Behind the cabinet top, the cell's rear guard needs a closed, windowless section. Design its front and edges; a flat 1.5 mm sheet will close the back.

Datum is the lower left corner, seen from the robot. On the left the section butts against the side guard and is held by three M6 screws that come through its edge 94, 464 and 804 mm up, in the middle of the guard's thickness. On the right, 848 mm away, it is welded to the next section. Its top, at 912 mm, lines up with that neighbour. All guards are 33 mm thick. Upright 30 mm square tubes go inside at both edges, and the back sheet is screwed to them.

It carries its own weight and a person's push. Coolant splashes it. One per cell, 25 a year.

A shallow tray of sheet steel gives the front and all four edges in one piece. I take S235, 1.5 mm thick: it welds to the neighbour and the tubes, and is painted against coolant. Laser and press brake make it without tooling.

The panel is 848 × 912 mm, with a 33 mm flange on every side. The depth adds up: 1.5 mm of front sheet, 30 mm of tube and 1.5 mm of back sheet, which then lies flush inside the flanges. These also stiffen the edges, and the welded tubes carry the push.

The left flange has three Ø9 holes at the given heights, 16.5 mm from the front face. For M6 screws that leaves 1.5 mm each way, so they still reach their nuts in the tube behind if it is welded a little out of place.

The bends have a 1.5 mm inside radius.

CAD program (FreeCAD, mm):

```python
"""Middle pan. Its front face, toward the robot, lies on z = 0, and y points up.
x runs to the left as seen from the robot, so the brief's datum, the lower left corner, is at (852, 1236, 0)."""

import math
import FreeCAD as App
import Part
from FreeCAD import Vector

X, Z = Vector(1, 0, 0), Vector(0, 0, 1)
CABINET_TOP = 1232
TOP_PLATE = 4
GUARD_LEFT, GUARD_TOP, GUARD_SHEET, GUARD_POST = -852, 2148, 1.5, 30
GUARD_THICK = GUARD_POST + 2 * GUARD_SHEET
GUARD_SEAM = -4
THREADS = {3: (0.5, 3.4, 5.5, 2.5), 4: (0.7, 4.5, 7, 3), 5: (0.8, 5.5, 8.5, 4), 6: (1, 6.6, 10, 5), 8: (1.25, 9, 13, 6),
           10: (1.5, 11, 16, 8), 12: (1.75, 14, 18, 10), 16: (2, 18, 24, 14)}


def clearance(shape, points, way, m, depth):
    """Clearance holes that come with the blank: cut by the laser, printed, or in a bought part."""
    return shape.cut([Part.makeCylinder(THREADS[m][1] / 2, depth, p, way * -1) for p in points])


def flange(a, b, t, height):
    """Folds a square flange up from the edge a to b of a sheet that lies on z = 0, to the right of that edge; the inside radius is t."""
    r = t
    out = (b - a).normalize().cross(Z)

    def at(u, v):
        return a + out * u + Z * v

    def bend(radius):
        """The middle of a bend's arc."""
        return at(radius * math.sqrt(0.5), r + t - radius * math.sqrt(0.5))

    section = Part.Wire([
        Part.Arc(at(0, 0), bend(r + t), at(r + t, r + t)).toShape(),
        Part.makeLine(at(r + t, r + t), at(r + t, height)),
        Part.makeLine(at(r + t, height), at(r, height)),
        Part.makeLine(at(r, height), at(r, r + t)),
        Part.Arc(at(r, r + t), bend(r), at(0, t)).toShape(),
        Part.makeLine(at(0, t), at(0, 0)),
    ])
    return Part.Face(section).extrude(b - a)


def pan(x0, x1, y0, y1, t, height):
    """A sheet on z = 0 with a flange on each side; x0 to y1 are its outside sizes."""
    by = 2 * t
    points = [Vector(x, y, 0) for x, y in rectangle(x0 + by, x1 - by, y0 + by, y1 - by)]
    floor = Part.makeBox(x1 - x0 - 2 * by, y1 - y0 - 2 * by, t, points[0])
    flanges = [flange(a, b, t, height) for a, b in zip(points, points[1:] + points[:1])]
    return floor.multiFuse(flanges).removeSplitter()


def rectangle(x0, x1, y0, y1):
    return [(x0, y0), (x1, y0), (x1, y1), (x0, y1)]


CORNER_BOLT_Z = (1330, 1700, 2040)

middle = pan(-GUARD_SEAM, -GUARD_LEFT, CABINET_TOP + TOP_PLATE, GUARD_TOP, GUARD_SHEET, GUARD_THICK)
middle = clearance(middle, [Vector(-GUARD_LEFT, z, GUARD_THICK / 2) for z in CORNER_BOLT_Z], X, 8, GUARD_SHEET)

result = middle
Part.show(result)
```
